- Back half of a humanoid robot's helmet; it hides the head's wiring and speaker. Two needed a year.
- Datum: top face of the head's carrier plate, on the centre line, with depths measured from the tilt axis.
- Carrier plate: 4 mm thick, with screw holes 72 either side and 36 behind. M3 x 8 screws come from below.
- Face half: meets this one 12 behind the axis. Its outline there is about 204 wide at 30 up and 176 at 126, and the crown is 140 up. Raised temple plates run on across the joint.
- Lifting slings pass 108 either side of the centre line.
- The head tilts on a small servo, so weight counts.
- Indoors, painted, within visitors' reach; it comes off for service.

A double-curved shell at two a year leaves little choice: sinter it from PA12, then sand and paint it. No tool is needed, and the temple plates and screw bosses grow with the shell.

It has to look like one helmet with the face, so both halves are cut from the same closed shape. Each stops 0.3 mm short of the joint, which leaves an even 0.6 mm line that paint won't close. The side walls are about 4 mm thick, firm enough to be grasped. The temple plates bring the half width to 103.5 mm, 4.5 short of the slings' middle, which clears slings up to 9 mm thick while the head faces forward.

The hollow rises into the crown and leaves a 4 mm roof. If it stopped below, the crown would be solid, up to 17 mm thick, and hold about 125 g of PA12 in this half, high above the tilt axis; the raised hollow takes about 85 g off. The face half's designer is asked for the same hollow and 4 mm roof, so that the two crowns match at the joint.

Two bosses, 12 mm wide and 10 high, grow inward from the side walls and stand on the carrier plate. Each has a brass M3 insert melted in from below, since the shell will come off often and threads in nylon would wear. An M3 x 8 screw passes the 4 mm plate and fills the 4 mm insert. No screw breaks the outer face; the heads show only from below, under the rim.

The model, in FreeCAD:

```python
"""Rear helmet. z is measured from the floor, so the carrier plate's top face lies at z = 1460; y = 0 is the tilt axis, and +y points to the rear."""

import math
import FreeCAD as App
import Part
from FreeCAD import Vector

HEIGHT = 1600
BOTH = (-1, 1)
CLEAR = {3: 3.4}
INSERT_D, INSERT_L = 4, 4  # brass insert M3
SKULL = [(1404, 48, -86, 50, 3.2), (1428, 72, -94, 72, 3.4), (1455, 96, -99, 90, 3.7), (1490, 102, -101, 99, 4), (1530, 100, -101, 101, 4),
         (1562, 96, -97, 95, 3.8), (1586, 88, -80, 78, 3.6)]
SKULL_WALL, SKULL_SPLIT = 3, 12
SKULL_RIM, JAW_BACK = 1453, -22
CREST = [(1546, 84, -105, 98, 4), (1566, 77, -101, 97, 4), (1586, 70, -88, 86, 4), (HEIGHT, 62, -56, 58, 4)]
CROWN_WALL = 4  # the crest's roof and sides
TEMPLES = [(1444, 99, -99, 96, 4), (1490, 103.5, -102, 100, 4), (1530, 101.5, -102, 102, 4), (1564, 97, -98, 96, 3.8)]
TEMPLE_PLATE = [(-40, 1560, 8), (-40, 1474, 20), (-26, 1448, 6), (-6, 1448, 6), (4, 1460, 10), (52, 1468, 14), (52, 1560, 14)]  # y, z
HEAD_PLATE = (1456, 1460)
HELMET_SCREWS = {"rear": (72, 36)}


def polar(radius, angle):
    return radius * math.cos(math.radians(angle)), radius * math.sin(math.radians(angle))


def block(x, y, z):
    """A box between two values on each axis."""
    return Part.makeBox(x[1] - x[0], y[1] - y[0], z[1] - z[0], Vector(x[0], y[0], z[0]))


def outline(points, x):
    """A face from corners (y, z) or (y, z, radius)."""
    corners, ends = [Vector(x, p[0], p[1]) for p in points], []
    for k, p in enumerate(points):
        here = corners[k]
        if len(p) < 3:
            ends.append((here, None, here))
            continue
        back = (corners[k - 1] - here).normalize()
        on = (corners[(k + 1) % len(points)] - here).normalize()
        half = back.getAngle(on) / 2
        cut = p[2] / math.tan(half)
        middle = here + (back + on).normalize() * (p[2] / math.sin(half) - p[2])
        ends.append((here + back * cut, middle, here + on * cut))
    edges = []
    for (start, middle, end), after in zip(ends, ends[1:] + ends[:1]):
        if middle is not None:
            edges.append(Part.Arc(start, middle, end).toShape())
        if (after[0] - end).Length > 1e-6:
            edges.append(Part.LineSegment(end, after[0]).toShape())
    return Part.Face(Part.Wire(edges))


def row_at(rows, z):
    """The row at z, on a smooth curve through the rows."""
    rows = sorted(rows)
    k = max(0, min(sum(r[0] <= z for r in rows) - 1, len(rows) - 2))
    a, b, before, after = rows[k], rows[k + 1], rows[max(k - 1, 0)], rows[min(k + 2, len(rows) - 1)]
    h = b[0] - a[0]
    t = (z - a[0]) / h
    return [(1 + 2 * t) * (1 - t) ** 2 * a[i] + t * t * (3 - 2 * t) * b[i] + h * t * (1 - t) * ((1 - t) * (b[i] - before[i]) / (b[0] - before[0]) - t * (after[i] - a[i]) / (after[0] - a[0])) for i in range(len(a))]


def oval(z, half, front, back, power):
    """A section that is widest at y = 0: an ellipse at power 2, nearly square at 6."""
    edges = []
    for depth, way in ((front, 1), (back, -1)):
        points = []
        for k in range(15):
            u, v = polar(1, 180 * k / 14)
            reach = (abs(u) ** power + abs(v) ** power) ** (-1 / power)
            points.append(Vector(way * half * u * reach, depth * v * reach, z))
        curve = Part.BSplineCurve()
        curve.interpolate(Points=points, Parameters=[float(k) for k in range(15)],
                          InitialTangent=Vector(0, -way, 0), FinalTangent=Vector(0, way, 0))
        edges.append(curve.toShape())
    return Part.Wire(edges)


def lofted(rows, inset=0, past=0, count=9):
    """A smooth body through rows, set in by so much and lengthened by past at each end."""
    low, high = rows[0][0] - past, rows[-1][0] + past
    sections = [row_at(rows, low + (high - low) * k / (count - 1)) for k in range(count)]
    wires = [oval(z, half - inset, front + inset, back - inset, power) for z, half, front, back, power in sections]
    return Part.makeLoft(wires, True, False, False, 8)


def helmet():
    """The helmet's hollow shell with its temples."""
    shell = lofted(SKULL).fuse(lofted(CREST, count=5))
    hollow = lofted(SKULL, SKULL_WALL + 1, 2)
    hollow = hollow.cut(block((-120, 120), (-120, 120), (SKULL[-1][0] - SKULL_WALL, HEIGHT)))
    crown = lofted(CREST, CROWN_WALL, count=5).translated(Vector(0, 0, -CROWN_WALL))
    crown = crown.common(block((-120, 120), (-120, 120), (CREST[1][0], CREST[1][0] + 40)))
    shell = shell.cut(hollow.fuse(crown))  # the hollow rises into the crown
    rim = outline([(JAW_BACK + 14, 1380), (130, 1380), (130, SKULL_RIM + 34), (48, SKULL_RIM + 5, 40), (JAW_BACK + 14, SKULL_RIM)], -120)
    shell = shell.cut(rim.extrude(Vector(240, 0, 0)))
    for s in BOTH:
        plate = outline(TEMPLE_PLATE, s * 80).extrude(Vector(s * 40, 0, 0)).common(lofted(TEMPLES, count=5))
        shell = shell.fuse(plate.cut(lofted(SKULL, SKULL_WALL - 0.5)))
    return shell.removeSplitter()


def make_rear_helmet():
    x, y = HELMET_SCREWS["rear"]
    z = HEAD_PLATE[1]
    room = lofted(SKULL, SKULL_WALL - 1)
    part = helmet().common(block((-150, 150), (SKULL_SPLIT + 0.3, 150), (1380, HEIGHT + 10)))
    for s in BOTH:
        boss = Part.makeBox(40, 12, 10, Vector(min(s * (x - 6), s * (x + 34)), y - 6, z))
        part = part.fuse(room.common(boss))
    for s in BOTH:
        part = part.cut(Part.makeCylinder(INSERT_D / 2, INSERT_L, Vector(s * x, y, z)))
        part = part.cut(Part.makeCylinder(CLEAR[3] / 2, INSERT_L + 3, Vector(s * x, y, z)))
    return part.removeSplitter()


result = make_rear_helmet()
Part.show(result)
```
